In a push-in port for 6 mm tube, this part stands behind a toothed spring ring, supports it and guides the tube to the seal.

- Datum: the shoulder in the port's body that the part stands on, outward positive. The shoulder's opening is 8.9 mm. The pocket is 9.94 mm in diameter there and 10 mm at 3.0 mm, where a metal guide closes it.
- Spring ring: 0.15 mm thick and 9.8 mm across. It needs 0.15 mm of free float against the guide.
- Its six teeth start at 8.7 mm diameter and lean inward to 5.7 mm, reaching to about 1.2 mm from the datum. A release button pushes them up to 0.8 mm further, with at most 30 N.
- The tube is 6 mm within 0.1 mm, cut square, and may enter aslant.
- 15,000 a year are needed.

The stack fixes the length: 3.0 mm less the spring ring and its float leaves 2.7 mm. Acetal, injection moulded, suits a small plain ring in this number.

The outside is 9.8 mm, tapering by 0.6° toward the shoulder for release from the mould, with a chamfer to help it in.

The bore is 6.2 mm, so the largest tube still has 0.05 mm a side. It is only 0.3 mm long. A 35° funnel then opens it to 7.8 mm, so a slanting tube slides to the centre and finds no ledge to stop on. The same funnel gives the teeth room to spread.

Toward the spring ring the bore widens again to 9.0 mm. That leaves a rim 0.4 mm wide, and the spring ring dishes about its inner edge when the button is pressed. The seat on the body's shoulder is narrower, about 0.23 mm: at 30 N its 6.5 mm² carries 4.6 MPa.

CAD program (build123d, mm):

```python
"""Back ring 6."""

import math
from typing import NamedTuple
from build123d import *

class Port(NamedTuple):
    tube: float  # outside diameter of the push-in tube, ISO 14743
    neck: float
    barrel: float  # at its widest
    mouth_x: float  # from the stem's axis
    button: float
    passage: float
    teeth: int


EDGE = 0.2
DRAFT = 0.6
PORT_6 = Port(6, 9.4, 13, 18.5, 11.3, 4, 6)
TUBE_PLAY = 0.2  # on the tube's diameter in back ring and button, a side in the socket
FUNNEL = 35  # degrees, in back ring and socket: it centres a tube that comes in aslant
POCKET_R = 2  # for back ring and grip ring; the shoulder round it stops the guide
RING_PLAY = 0.1  # a side
BACK_L = 2.7
BACK_LAND = 0.3  # of the tube's bore
BACK_ROOM_R = (1.5, 1.1, 0.9)  # at the grip ring, which dishes about this edge, behind its bends and at the funnel


def tan(degrees):
    return math.tan(math.radians(degrees))


def half_section(points, plane=Plane.XZ):
    """A closed outline of (radius, height) points, to be revolved."""
    with BuildSketch(plane) as section:
        with BuildLine():
            Polyline(*points, close=True)
        make_face()
    return section.sketch


def back_ring_inside(port):
    """(radius, z): the tube's bore, the funnel that leads into it, and the room into which the teeth spread."""
    r, bore = port.tube / 2, (port.tube + TUBE_PLAY) / 2
    land, knee, funnel = BACK_ROOM_R
    return [(bore, 0), (bore, BACK_LAND), (r + funnel, BACK_LAND + (r + funnel - bore) / tan(FUNNEL)), (r + knee, BACK_L - land + knee), (r + land, BACK_L)]


port = PORT_6

outer = port.tube / 2 + POCKET_R - RING_PLAY
drafted = outer - BACK_L * tan(DRAFT)
with BuildPart() as part:
    revolve(half_section([*back_ring_inside(port), (outer, BACK_L), (drafted, EDGE), (drafted - EDGE, 0)]))

result = part.part
```
